One link per hand, 100 a year, makes the ring finger's outer joint follow its knuckle. It connects a fixed 2 mm pin to a 2.46 mm shoulder screw, 38.7 mm apart, and must turn freely on both. In a grip it is pulled with 70 N, and with up to 196 N when the finger is forced open.

It runs in a lane 1.65 mm wide, which narrows to 1.5 mm at the fixed pin, between the finger's arm and the lug that holds the pin. Two things pass through that lane. With the finger bent, a round hub 5 mm across lies beside the link, its centre 3.8 mm along from the fixed pin and 3.5 mm off the line between the pins. With the finger straight, a 2 mm pin lies on the other side, its centre 33.8 mm along and 2.2 mm off that line. The link may touch neither. Greased, dry rooms.

A straight bar 3 mm wide would reach 1.5 mm to each side of the pin line. The hub leaves only 3.5 − 2.5 = 1.0 mm, and the joint's pin 2.2 − 1 = 1.2 mm, so a straight bar hits both. I keep the width and shift the bar away from each: by 0.7 mm near the fixed pin and by 1 mm near the screw. It then clears the hub by 0.2 mm and the pin by about 0.7 mm.

The shift adds bending. At 196 N the bar sees 196 / 3.6 + 196 × 1 / 1.8 = 163 MPa, and the eyes about 78 MPa. Spring-hard 301 stainless carries that easily at 1.2 mm thickness, which leaves 0.45 mm of play in the lane, and 0.3 mm where it narrows at the fixed pin.

A flat shape in small numbers suits laser cutting. The holes are then reamed to 2.04 and 2.5 mm, because play at the pins lets the fingertip wobble. The 0.04 mm at each end still adds up to 0.08 mm, which on the straight finger's lever of 2.2 mm is about 2°, or 1.5 mm at the end of the 42.5 mm fingertip.

The part in build123d (millimetres):

```python
"""Ring link."""

import math
from build123d import *

FINGERS = {"Index": (-31, 245, 0, 35, 45, 14), "Middle": (-10, 245, 0, 42, 45, 20), "Ring": (11, 244, 7, 38, 42.5, 14), "Little": (31.5, 242.5, 12.5, 32, 34, 10)}
LINK_T = 1.2
LINK_W = 3
LINK_EYES = (2.1, 2.3)
LINK_HOLES = (2.04, 2.5)
ANCHOR, CRANK = (2.9, 4.3), (-2.9, 4.6)  # the link's pins, from the knuckle and from the middle joint
CUT = Mode.SUBTRACT


def outline(*corners, mode=Mode.ADD):
    """A polygon in the open sketch; a third number rounds that corner."""
    face = Face(Wire.make_polygon([c[:2] for c in corners]))
    for corner in corners:
        if len(corner) > 2:
            face = face.fillet_2d(corner[2], [face.vertices().sort_by_distance((*corner[:2], 0))[0]])
    add(face, mode=mode)


def link_length(name):
    return math.dist(ANCHOR, (CRANK[0], FINGERS[name][3] + CRANK[1]))


name = "Ring"

length, half = link_length(name), LINK_W / 2
with BuildPart() as link:
    with BuildSketch():
        outline((0, -half), (3.5, -half - 0.7, 4), (length - 4.5, 1 - half, 4), (length, -half), (length, half), (length - 4.5, 1 + half, 4), (3.5, half - 0.7, 4), (0, half))
        for x, eye, hole in zip((0, length), LINK_EYES, LINK_HOLES):
            with Locations((x, 0)):
                Circle(eye)
                Circle(hole / 2, mode=CUT)
    extrude(amount=LINK_T)

result = link.part
```
